The first segment of a prosthetic index or middle finger joins the knuckle to the fingertip, 300 a year. It straddles a knuckle 15 mm wide with a round guard of 16.5 mm radius, and turns on it from 5° to 95°. Two steel discs at the knuckle's axis drive it: each is 14 mm across and 1 thick, its outer face 10.05 mm from the finger's middle, with six lobes behind it, 3 mm wide, 1.25 thick and 12.8 across. They bring 1.5 N m, or 4.4 if the finger is forced. The fingertip's tongue, 11.6 mm wide and 5.2 in radius, pivots 35 mm further on a 3.3 mm sleeve with 5 mm and 4.5 mm heads. A 2.5 mm link passes inside on the gripping side. A return spring on the drive's wheel in the knuckle pushes the finger open with 32 N mm. Its strip, 0.35 mm thick and 2.2 wide, lies 3.45 mm from the finger's middle, on the side of the 4.5 mm head; its leg leans 22° toward the gripping side, ends 15 mm from the axis and needs a notch to press on. When open, the finger must rest on the knuckle's flat end face, 8.3 to 16 mm from the axis. Up to 14.5 mm from the axis, a recess 10.2 mm wide leaves only a strip of 2.4 mm at each side of this face. Neighbouring fingers stand 21 mm apart at the knuckles.

Finger-like curves outside and a hollow with windows inside, at 300 a year, suit nylon powder printing in PA12. The discs' windows and the pivot's bore are finished by milling, since printed fits vary too much.

- **Width:** 20 mm, which leaves about 1 mm to the next finger.
- **Cheeks:** 15.5 mm apart, 0.25 mm clear of the knuckle on each side, and 2.25 mm thick. The discs sink into them, and six lobes each carry the torque by shape, with 0.05 mm of play.
- **Stop:** two blocks inside meet the knuckle's end face when the finger is at 5°. A gap of 3.4 mm between them passes the link. Leaning on this segment then loads the blocks and not the gear.
- **Far end:** a fork 17.2 mm wide with a 12.1 mm slot for the tongue. Its walls are 2.55 mm thick, and the sleeve's heads are sunk in them.

CAD program (CadQuery, mm):

```python
"""Long segment."""

import math
import cadquery as cq

DOG_ANGLE = 52
STRIP_T, STRIP_W, STRIP_Z, STRIP_BEND, COIL_R, COIL_STEP, HALF_TURNS = 0.35, 2.2, -3.45, 1.6, 5.2, 0.26, 8
LEG_L = 6.1
LEG_ANGLE = 22
GUARD_R = 16.5
GUARD_EDGE = 4
GUARD_END = -2.5
DISC_D = 14
DISC_Y = 10.05
DISC_T = 1
STAR_D = 12.8
LOBE_W = 3
LOBE_ROOT = 1.15
FINGER_W, CHEEK_IN, CHEEK_R, JOINT_R, JOINT_W, TONGUE_W, TONGUE_R, FINGER_PLAY = 20, 7.75, 10.3, 5.7, 17.2, 11.6, 5.2, 0.25
SLEEVE_D = 3.3
SLEEVE_HEAD = 5
SLEEVE_Y = 7.8
JOINT_SCREW_HEAD = 4.5
FINGER_RANGE = (5, 95)
STOP_Y, STOP_Z = 1.7, (10.8, 17)
OUTER, INNER = 30, 35  # knuckle to middle joint
DISC_ROOM = DISC_D + 0.3


def turned(point, angle):
    c, s = math.cos(math.radians(angle)), math.sin(math.radians(angle))
    return (point[0] * c - point[1] * s, point[0] * s + point[1] * c)


def section_at(z, x0, x1, w, count=36):
    """A closed outline across z, widest at x = 0. n is the fullness of each quarter: 2 an ellipse, 6 nearly square."""
    fine = []
    for k in range(801):
        c, s = math.cos(k * math.pi / 400), math.sin(k * math.pi / 400)
        n = 4 if c > 0 else 5
        x = (x1 if c > 0 else x0) * round(abs(c), 12) ** (2 / n)
        fine.append((x, math.copysign(w * round(abs(s), 12) ** (2 / n), s)))
    run = [0]
    for a, b in zip(fine, fine[1:]):
        run.append(run[-1] + math.dist(a, b))
    points = []
    for k in range(count):
        s = run[-1] * k / count
        i = max(j for j in range(800) if run[j] <= s)
        share = (s - run[i]) / (run[i + 1] - run[i])
        x, y = (a + (b - a) * share for a, b in zip(fine[i], fine[i + 1]))
        points.append(cq.Vector(x, y, z))
    edge = cq.Edge.makeSpline(points, periodic=True, parameters=list(range(count + 1)))
    return cq.Wire.assembleEdges([edge])


def evenly(rows, count):
    """Rows at even steps, on curves through the given ones that never overshoot them."""
    steps = [math.hypot(b[0] - a[0], max(abs(v - u) for u, v in zip(a[1:], b[1:]))) for a, b in zip(rows, rows[1:])]
    rates = [[(v - u) / h for u, v in zip(a, b)] for a, b, h in zip(rows, rows[1:], steps)]
    slopes = [rates[0], *([2 * p * q / (p + q) if p * q > 0 else 0 for p, q in zip(a, b)] for a, b in zip(rates, rates[1:])), rates[-1]]
    for i in range(count):
        s, k = i * sum(steps) / (count - 1), 0
        while k < len(steps) - 1 and s > steps[k]:
            s, k = s - steps[k], k + 1
        t, h = s / steps[k], steps[k]
        yield [(1 + 2 * t) * (1 - t) ** 2 * a + t * (1 - t) ** 2 * h * p + t * t * (3 - 2 * t) * b + t * t * (t - 1) * h * q for a, b, p, q in zip(rows[k], rows[k + 1], slopes[k], slopes[k + 1])]


def body(rows, count=18):
    """A smooth solid along z through rows (z, x0, x1, half width)."""
    return cq.Workplane(obj=cq.Solid.makeLoft([section_at(*r) for r in evenly(rows, count)]))


def rim_of_skin(part):
    """The edges at which cuts end a sculpted skin."""
    *cuts, skin = sorted(part.faces().vals(), key=lambda face: face.Area())
    cut_edges = [edge for face in cuts for edge in face.Edges()]
    return [edge for edge in skin.Edges() if any(edge.isSame(other) for other in cut_edges)]


def prism(points, y0, y1):
    """An outline in x and z, from y0 to y1."""
    return cq.Workplane("XZ", origin=(0, y1, 0)).polyline(points).close().extrude(y1 - y0)


def rod(d, y0, y1, z=0):
    return cq.Workplane("XZ", origin=(0, y1, z)).circle(d / 2).extrude(y1 - y0)


def star(play=0):
    """The disc's six lobes, which carry the torque into the cheek."""
    lobes = cq.Sketch()
    for angle in (0, 60, 120):
        lobes = lobes.slot(STAR_D - LOBE_W, LOBE_W + 2 * play, angle=angle)
    root = LOBE_W + 2 * play + 0.1
    return (
        lobes.clean()
        .vertices(cq.selectors.BoxSelector((-4, -root, -1), (4, root, 1)))
        .fillet(LOBE_ROOT - play)
        .reset()
    )


def disc_seats(angle, play):
    """Windows and recesses for the two discs of an axle."""
    seat = (
        cq.Workplane("XZ", origin=(0, DISC_Y, 0))
        .transformed(rotate=(0, 0, angle))
        .placeSketch(star(play))
        .extrude(DISC_Y - CHEEK_IN + 2)
        .union(rod(DISC_ROOM, DISC_Y - DISC_T, DISC_Y + 1))
    )
    return seat.union(seat.mirror("XZ"))


length, half, joint, slot = INNER, FINGER_W / 2, JOINT_W / 2, TONGUE_W / 2 + FINGER_PLAY
fuller = 0.45 * (length - OUTER)
rows = [(-11.5, -12, 18, half - 1.1), (-7, -12, 18.5, half - 0.25), (-2, -11.6, 19, half), (8.5, -10, 15.3 + fuller / 2, half), (16, -8.7, 12.1 + fuller, half - 0.3), (length - 6, -7, 8.9 + fuller / 4, joint + 0.3), (length, -6.4, 6.8, joint), (length + 6.5, -6.4, 6.4, joint - 0.8)]
on_joint = lambda angle: (JOINT_R * math.cos(math.radians(angle)), length + JOINT_R * math.sin(math.radians(angle)))
side = (
    cq.Sketch()
    .push([(0, length)])
    .circle(JOINT_R)
    .reset()
    .polygon([(-CHEEK_R, 0), (CHEEK_R, 0), (11.2, 3.6 + fuller), (21, 11 + fuller * 1.6), (21, 16), on_joint(32), on_joint(165), (-CHEEK_R, length - 16.5), (-CHEEK_R, 0)])
    .circle(CHEEK_R)
    .clean()
)

room = (
    rod(2 * (GUARD_R + 0.3), -CHEEK_IN, CHEEK_IN)
    .edges("%CIRCLE")
    .fillet(GUARD_EDGE + FINGER_PLAY)
    .union(cq.Workplane(origin=(-7.5, 0, 3)).box(15, 2 * CHEEK_IN, 16))
    .union(prism([(-15, 10), (10, 10), (10.3, 15), (6.6, length - 6.5), (3.5, length - 3.6), (9, length - 3.6), (9, length + 8), (-15, length + 8)], -slot, slot))
    .union(rod(2 * (TONGUE_R + 0.4), -slot, slot, length))
)
# Two blocks shut the gripping side but for the link's way. Open, they rest on the end of the guard, so that leaning on a finger doesn't load its drive
foot, head = (turned((GUARD_END, z), -FINGER_RANGE[0]) for z in STOP_Z)
for y in ((-half, -STOP_Y), (STOP_Y, half)):
    room = room.cut(prism([(-16, foot[1]), foot, head, (-6.3, length - 13.5), (-16, length - 13.5)], *y))
# Notch for the return spring's leg
leg_end = COIL_R + HALF_TURNS * COIL_STEP + STRIP_BEND + LEG_L
leg = [turned((leg_end - along, STRIP_BEND), LEG_ANGLE + 90) for along in (3.5, -0.5)]
(x0, z0), (x1, z1) = [(x + STRIP_T / 2, z + 0.05) for x, z in leg]
room = room.union(prism([(x0, z0), (x1, z1), (x1 - 0.8, z1), (x1 - 0.8, z0)], STRIP_Z - STRIP_W, -STOP_Y))

part = body(rows).intersect(
    cq.Workplane("XZ", origin=(0, half + 1, 0)).placeSketch(side).extrude(2 * (half + 1))
)
part = part.newObject(rim_of_skin(part)).fillet(1)
part = (
    part.cut(room)
    .cut(disc_seats(DOG_ANGLE, 0.05))
    .cut(rod(SLEEVE_D + 0.1, -half, half, length))
    .cut(rod(SLEEVE_HEAD + 0.3, SLEEVE_Y - 0.1, half, length))
    .cut(rod(JOINT_SCREW_HEAD + 0.3, -half, 0.1 - SLEEVE_Y, length))
)

result = part
```
